This bracket carries the latch lever on the side of an oven's door. Positions are from the lever's pivot axis and the door's side face.

- Lever: 4 mm thick and 25 mm wide, 7.35 to 11.35 mm off the face. It passes through the bracket from front to rear and swings 28 degrees. A 2 mm washer lies on each side of it, with 0.15 mm of play.
- Pivot pin: 10 mm in diameter with an 8 mm spigot, held at its outer end; it reaches 10.9 mm inward from there.
- Stop pin: 6 mm in diameter with a 5 mm spigot, 5 mm to the rear of the pivot and 19.5 mm above it.
- Door: side face 26 mm deep, pivot in its middle; tapped M6 holes 41.5 mm above and below.
- The pivot must be adjustable by at least 2.5 mm forward and back.
- Worst load: 70 N on the open handle puts 286 N on the stop pin and 356 N the other way on the pivot. The hand pulls at the middle of the grip, 52 mm inward of the lever's middle, so it also twists the pivot by 70 × 52 = 3640 N mm.
- 400 a year.

The lever runs right through the bracket and both pins are held at their outer ends, so the shape is a bridge with two feet. It is folded from 2.5 mm steel S235, which bends at an inside radius of one thickness and welds to the pins.

The inside height is 13.5 mm: the lever's outer face at 11.35, plus play and washer. The pivot pin then ends 2.6 mm off the door. The inside length is 53 mm, which leaves 4 mm between stop pin and leg.

The pivot's hole is 8.4 mm. The stop pin's, 5.4 mm, ends only 1.8 mm from the bend, so it is drilled after bending and stays round.

The bracket is 22 mm wide, to suit the 26 mm door edge. Slots of 12 × 7 mm in the feet let the M6 bolts shift 3 mm each way.

Beside the pivot's hole 13.6 mm of width is left. With the lever 5.4 mm from the sheet's middle, the pivot pin loads it with 356 × 5.4 + 3640 = 5562 N mm, half to each side of the hole. About a fifth of the stop pin's 286 × 5.4 = 1544 N mm comes on top. The sheet thus sees (5562 / 2 + 1544 / 5) / (13.6 × 2.5² / 6) = 218 MPa, against 235 MPa at yield: it holds, but with only 7% to spare.

The model, in CadQuery:

```python
"""Latch bracket."""

from math import atan2, cos, degrees, radians, sin
import cadquery as cq

COAT = 0.08
CLEAR_6 = 7
WELD_GAP = 0.2
HAT_T, HAT_W, HAT_H = 2.5, 22, 16
BRACKET = (58, 100, 83, 8)
KEEPER = (76, 115, 97, 5)
PIVOT_X, KEEPER_X = 25, -12
CATCH_D = 6
LEVER_W = 25
PAST_CENTRE = 2  # sets the tilt of the shut lever
NOTCH = ((PIVOT_X - KEEPER_X) ** 2 - PAST_CENTRE ** 2) ** 0.5
LEVER_TILT = degrees(atan2(PAST_CENTRE, NOTCH))
LATCH_OPEN = 28
OPEN_TILT = radians(LATCH_OPEN - LEVER_TILT)
STOP_HOLE = KEEPER[3] + 2 * WELD_GAP
STOP_U = 5  # the pin that stops the open lever, to the rear (+x) and up (+y) from the pivot
STOP_V = ((LEVER_W + CATCH_D) / 2 + COAT + STOP_U * sin(OPEN_TILT)) / cos(OPEN_TILT)


def make_hat(hat, length, pitch, spigot):
    """A bridge with slotted feet; its pins are plug-welded and ground flush."""
    inner = hat / 2 - HAT_T
    bridge = (
        cq.Workplane("YZ")
        .polyline([
            (length / 2, HAT_T), (hat / 2, HAT_T), (hat / 2, HAT_H),
            (-hat / 2, HAT_H), (-hat / 2, HAT_T), (-length / 2, HAT_T),
            (-length / 2, 0), (-inner, 0), (-inner, HAT_H - HAT_T),
            (inner, HAT_H - HAT_T), (inner, 0), (length / 2, 0),
        ])
        .close()
        .extrude(HAT_W / 2, both=True)
    )
    # inside radii of the bends, then outside radii
    bridge = bridge.edges("|X").edges("not (<Z or >Z or <Y or >Y)").fillet(HAT_T)
    bridge = bridge.edges("|X").edges("(<Z or >Z) and (not (<Y or >Y))").fillet(2 * HAT_T)
    # corners of the feet
    bridge = bridge.edges("|Z").edges("<Y or >Y").fillet(2)

    slots = (
        cq.Workplane("XY")
        .pushPoints([(0, -pitch / 2), (0, pitch / 2)])
        .slot2D(CLEAR_6 + 5, CLEAR_6)
        .extrude(HAT_H)
    )
    bore = cq.Workplane("XY").circle(spigot / 2 + WELD_GAP).extrude(HAT_H)
    return bridge.cut(slots).cut(bore)


stop_hole = (
    cq.Workplane("XY", origin=(0, 0, HAT_H))
    .center(STOP_U, STOP_V)
    .circle(STOP_HOLE / 2)
    .extrude(-HAT_T)
)
bracket = make_hat(*BRACKET).cut(stop_hole)

result = bracket
```
